- Side member of a ramp that lifts weed into a boat on a belt.
- Datum: head roller axis, measured down the ramp. The foot roller is at 1,540 mm.
- Head bearing bolts, M8, at 70 and 105; foot take-up bolts, M8, at 1,390 and 1,445. Hinge lug on top at 112. Rungs at 150, 445, 875 and 1,305.
- Lifting boss, 32 mm round, at 500. Belt guide screws at 215, 455, 955 and 1,195; net screws at 760 and 1,150, 14 mm above the middle.
- Across the boat, the belt's edge is 432 mm from the centreline and the gallows 470.
- Worst case: the foot hits a stump with 270 N per side, square to the ramp, held by 1,510 N at the boss.
- Often under water. 60 yearly.

From foot to boss is 1,040 mm, so the stump bends the rail with about 280 N·m. That settles a deep, narrow section: 50 × 25 × 3 tube in 6061, on edge. With the boss's hole counted as empty it sees 64 MPa, against about 115 for welded metal. The actuator pushes from outside the rail and adds side bending, which the rung 55 mm away shares. That joint deserves a load test.

The 25 mm width fits the 38 mm between belt and gallows. Sawn 1,450 mm long, the tube starts 50 mm below the head axis and ends 40 mm before the foot's.

The four bearing bolts have 14.2 mm holes, room for sleeves that stop the bolts from crushing the tube. The boss passes through both walls in a 32.2 mm hole. All holes go right through and are drilled in a jig, so one rail serves either side.

The model, in FreeCAD:

```python
"""Intake rail. The origin lies on the head roller's axis; x runs up the ramp, so that places down the ramp are negative, y points up, square to the belt, and z across the boat."""

import FreeCAD as App
import Part
from FreeCAD import Vector

RAMP_TUBE = (50, 25, 3)
STRIP_PILOT, NET_PILOT = 3.8, 3.3
RAMP_L = 1540
RAMP_S = (50, RAMP_L - 40)
GUIDE_SCREWS = (-120, 120)
GUIDE_S = (335, 1075)  # the lower ones lie on and under the rail, and guide both runs
HEAD_BOLT_S = (70, 105)
CRUSH_D = 14
CRUSH_HOLE = CRUSH_D + 0.2
NET_RAMP_SCREWS = (760, 1150)
NET_SCREW_H = 14
TAKE_UP_BOLTS = (95, 150)
LIFT_S = 500
LIFT_BOSS_D = 32


def tube(section, start, end, through=(), across=()):
    """Box tube along x. Holes (x, y, d) go through it along z; holes (x, d) go across it along y."""
    width, height, wall = section
    length = end - start
    piece = Part.makeBox(length, width, height, Vector(start, -width / 2, -height / 2))
    cuts = [Part.makeBox(length + 2 * width, width - 2 * wall, height - 2 * wall, Vector(start - width, wall - width / 2, wall - height / 2))]
    piece = piece.cut(cuts[0])
    holes = []
    for x, y, d in through:
        holes.append(Part.makeCylinder(d / 2, height + 2, Vector(x, y, -height / 2 - 1)))
    for x, d in across:
        holes.append(Part.makeCylinder(d / 2, width + 2, Vector(x, -width / 2 - 1, 0), Vector(0, 1, 0)))
    for hole in holes:
        piece = piece.cut(hole)
    return piece


bolts = [*HEAD_BOLT_S, *[RAMP_L - s for s in TAKE_UP_BOLTS]]
through = [(-s, 0, CRUSH_HOLE) for s in bolts] + [(-LIFT_S, 0, LIFT_BOSS_D + 0.2)] + [(-s, NET_SCREW_H, NET_PILOT) for s in NET_RAMP_SCREWS]

result = tube(RAMP_TUBE, -RAMP_S[1], -RAMP_S[0], through=through, across=[(x - s, STRIP_PILOT) for s in GUIDE_S for x in GUIDE_SCREWS])
Part.show(result)
```
